The thumb of a robot hand swings through 90 degrees, driven at half speed by a servo of 1.2 N m whose shaft lies 13.5 mm from the swing axis. Measured from the servo's face, its 25-tooth spline (3.95 mm over the tips, 3.45 mm at the roots) has a shoulder at 0.3 mm and ends at 4.2 mm, the retaining screw seats at 5.3 mm with a centring shank 3.98 mm in diameter and 0.8 mm long, and the screw's head runs in a fixed bush from 5.5 mm. The driven wheel has 36 teeth of module 0.5 at 20 degrees and lies between 0.4 and 4.9 mm; the thumb is sometimes stalled against fixed objects, and 150 pinions are needed a year.

Half speed on a 36-tooth wheel means 18 teeth, which at 20 degrees is just enough to avoid undercut. The tooth force in a stall is 1.2 N m / 4.5 mm = 267 N. Over the wheel's 4.5 mm width that bends the teeth with about 380 MPa, too much for soft steel with repeated stalls. I choose 42CrMo4, hobbed and then hardened to 50 HRC.

The pinion fills the space from the shoulder to the screw's seat, 5 mm, so it overlaps the wheel on both sides and small axial errors do not shorten the contact. The teeth are thinned by 0.02 mm for backlash.

The spline is broached before hardening. The root circle is 7.75 mm, so 1.9 mm of steel remains over the spline. Above it, from 4.3 mm, a 4 mm seat centres the retaining screw. That seat is ground after hardening, because the screw's head is the pinion's outer bearing and must run true.

CAD program (CadQuery, mm):

```python
"""Swing pinion."""

import math
import cadquery as cq

SPLINE_D = 3.95
SPLINE_ROOT_D = 3.45
SPLINE_TEETH = 25
SPLINE_TOP = 4.2
SPLINE_PLAY = 0.01
SHOULDER_H = 0.3
OUTPUT_TOP = 5.3
OUTPUT_PILOT_D = 4
MODULE = 0.5
PRESSURE_ANGLE = 20
BACKLASH = 0.02
PINION_TEETH = 18


def polar(radius, degrees):
    angle = math.radians(degrees)
    return radius * math.cos(angle), radius * math.sin(angle)


def spline_outline(play=0.0):
    return [polar((SPLINE_ROOT_D if k % 2 else SPLINE_D) / 2 + play, k * 180 / SPLINE_TEETH) for k in range(2 * SPLINE_TEETH)]


def gear_outline(plane, teeth):
    """Involute teeth with round roots; one is centred on x."""
    pitch, step = MODULE * teeth / 2, 360 / teeth
    base = pitch * math.cos(math.radians(PRESSURE_ANGLE))
    radii = (base, pitch, pitch + MODULE)
    involutes = [math.tan(math.acos(base / radius)) - math.acos(base / radius) for radius in radii]
    halves = [math.degrees((math.pi * MODULE / 2 - BACKLASH) / 2 / pitch + involutes[1] - involute) for involute in involutes]
    foot = (pitch - MODULE, halves[0])
    gear = plane.moveTo(*polar(foot[0], -foot[1]))
    for middle in (k * step for k in range(teeth)):
        low, high = [[polar(radius, middle + side * half) for radius, half in zip(radii, halves)] for side in (-1, 1)]
        gear = (
            gear.lineTo(*low[0])
            .threePointArc(low[1], low[2])
            .threePointArc(polar(radii[-1], middle), high[2])
            .threePointArc(high[1], high[0])
            .lineTo(*polar(foot[0], middle + foot[1]))
            .threePointArc(polar(pitch - 1.25 * MODULE, middle + step / 2), polar(foot[0], middle + step - foot[1]))
        )
    return gear.close()


def output_bore():
    """The spline, and the seat that centres the output screw."""
    spline = cq.Workplane("XY").polyline(spline_outline(SPLINE_PLAY)).close().extrude(OUTPUT_TOP)
    seat = (
        cq.Workplane("XY")
        .workplane(offset=SPLINE_TOP + 0.1)
        .circle(OUTPUT_PILOT_D / 2)
        .extrude(OUTPUT_TOP - SPLINE_TOP)
    )
    return spline, seat


spline, seat = output_bore()
pinion = (
    gear_outline(cq.Workplane("XY").workplane(offset=SHOULDER_H), PINION_TEETH)
    .extrude(OUTPUT_TOP - SHOULDER_H)
    .cut(spline)
    .cut(seat)
)

result = pinion
```
